This is the last, fastest moving member of a telescopic sprue picker. It carries the wrist and gripper into the mould, and brings them air and a signal.

Heights are from the lower end, sideways sizes from the centre line.
- It hangs on two rail blocks at 437 and 557 mm. Each has four M4 threads, ±13 mm both ways, 6.5 mm deep.
- Lower end: the wrist's plate, two M5 screws at ±13 mm.
- Top end, at 587 mm: a chain bracket, two M4 screws at 13 mm to one side, 5 and 15 mm behind the blocks' face.
- Belt clamp: seat 18 mm to the same side, two M4 screws at 483 and 507 mm, 10 mm behind the blocks' face.
- On the other side, an M8 bolt head at 231 mm serves as a switch target, also 18 mm out.
- Three 4 mm tubes and a 3 mm lead run from the top end to just above the wrist.
- Bending at the lower block: 22 N m sideways, 41 N m front to rear when a sprue sticks.

Tubes must travel the full length of a slim, fast member, so a hollow extrusion does both jobs. It is 6063-T6, sawn to 587 mm and anodised.

The section is 20 x 36 mm with a 10 x 16 mm hollow, enough for three tubes and the lead. The 36 mm comes from the two side seats. The solid sides, 10 mm thick, let the block screws pass at ±13 mm without meeting the hollow. Their heads are sunk 5 mm, so the back is flush.

The tubes leave through a slot in the rear wall, 12 mm wide and 40 mm long, from 11 to 51 mm above the lower end.

Belt clamp and switch bolt are tapped 10 mm into the sides, through to the hollow. The end threads are 15 mm deep for M5 and 8.5 mm for M4.

Front to rear, 41 N m gives 30 MPa at the block screws' holes and moves the gripper about 4 mm. Sideways it is stiffer: 22 N m gives 11 MPa there.

The model, in CadQuery:

```python
"""Arm. Its lower end is at z = -137, the blocks' face at x = 44 and the centre line at y = 0; the belt clamp sits on the -y side."""

import cadquery as cq

PITCH = {3: 0.5, 4: 0.7, 5: 0.8, 6: 1, 8: 1.25, 10: 1.5, 12: 1.75, 16: 2}
CLEAR = {3: 3.4, 4: 4.5, 5: 5.5, 6: 6.6, 8: 9, 10: 11, 16: 17.5}
CAP_HEAD = {3: 5.5, 4: 7, 5: 8.5, 6: 10, 8: 13, 10: 16, 12: 18}
HEXAGON_HEAD = {6: 4, 8: 5.3, 16: 10}
BEAM_T = 20
BEAM_W = 36
ARM_X = 44
ARM_Z = (-137, 450)
END_SCREW_Y = 13
BLOCK_HOLES = [(a, b) for a in (-13, 13) for b in (-13, 13)]
REAR_BLOCKS = (300, 420)
GRIP_HOLES = (-12, 12)
DOG_Z = 358
CHAIN_PLATE_X = (49, 59)
ARM_SWITCH_GAP = 1  # to the flat head of a bolt in the arm
ARM_SWITCH_AT = (ARM_X + BEAM_T / 2, BEAM_W / 2 + HEXAGON_HEAD[8] + ARM_SWITCH_GAP, 94)


def tapped(at, way, d, depth):
    """The tool for a blind tapped hole, going up (way = 1) or down (way = -1) from its mouth."""
    pitch = PITCH[d]
    core, floor = round(d - pitch + 0.01, 1), depth + 2.5 * pitch
    profile = [(0, 0), (d, 0), (d, depth), (core, depth), (core, floor), (0, floor + 0.3 * core)]
    return (
        cq.Workplane("XZ")
        .polyline([(diameter / 2, way * distance) for diameter, distance in profile])
        .close()
        .revolve(360, (0, 0), (0, 1))
        .translate(at)
    )


def beam(x, z0, z1):
    """One extrusion serves for stage and arm; the arm's tubes run in its hollow."""
    base = cq.Workplane("XY", origin=(x + BEAM_T / 2, 0, z0))
    hollow = base.rect(BEAM_T - 10, 16).extrude(z1 - z0).edges("|Z").fillet(2)
    return base.rect(BEAM_T, BEAM_W).extrude(z1 - z0).edges("|Z").fillet(1).cut(hollow)


DOG_SCREW_X, TUBE_EXIT = ARM_X + BEAM_T / 2, (-126, -86)

z0, z1 = ARM_Z
back = ARM_X + BEAM_T

part = (
    beam(ARM_X, z0, z1)
    .copyWorkplane(cq.Workplane("YZ", origin=(back, 0, 0)))
    .pushPoints([(y, z + dz) for z in REAR_BLOCKS for y, dz in BLOCK_HOLES])
    .cboreHole(CLEAR[4], CAP_HEAD[4] + 1, 5)
    .copyWorkplane(cq.Workplane("YZ", origin=(back, 0, 0)))
    .pushPoints([(0, sum(TUBE_EXIT) / 2)])
    .slot2D(TUBE_EXIT[1] - TUBE_EXIT[0], 12, 90)
    .cutBlind(-6)
    .copyWorkplane(cq.Workplane("XZ", origin=(0, -BEAM_W / 2, 0)))
    .pushPoints([(DOG_SCREW_X, DOG_Z + z) for z in GRIP_HOLES])
    .hole(4, 10)
    .copyWorkplane(cq.Workplane("ZX", origin=(0, BEAM_W / 2, 0)))
    .pushPoints([(ARM_SWITCH_AT[2], ARM_SWITCH_AT[0])])
    .hole(8, 10)
)

for x in CHAIN_PLATE_X:
    part = part.cut(tapped((x, -END_SCREW_Y, z1), -1, 4, 8.5))
for y in (-END_SCREW_Y, END_SCREW_Y):
    part = part.cut(tapped((ARM_X + BEAM_T / 2, y, z0), 1, 5, 15))

result = part
```
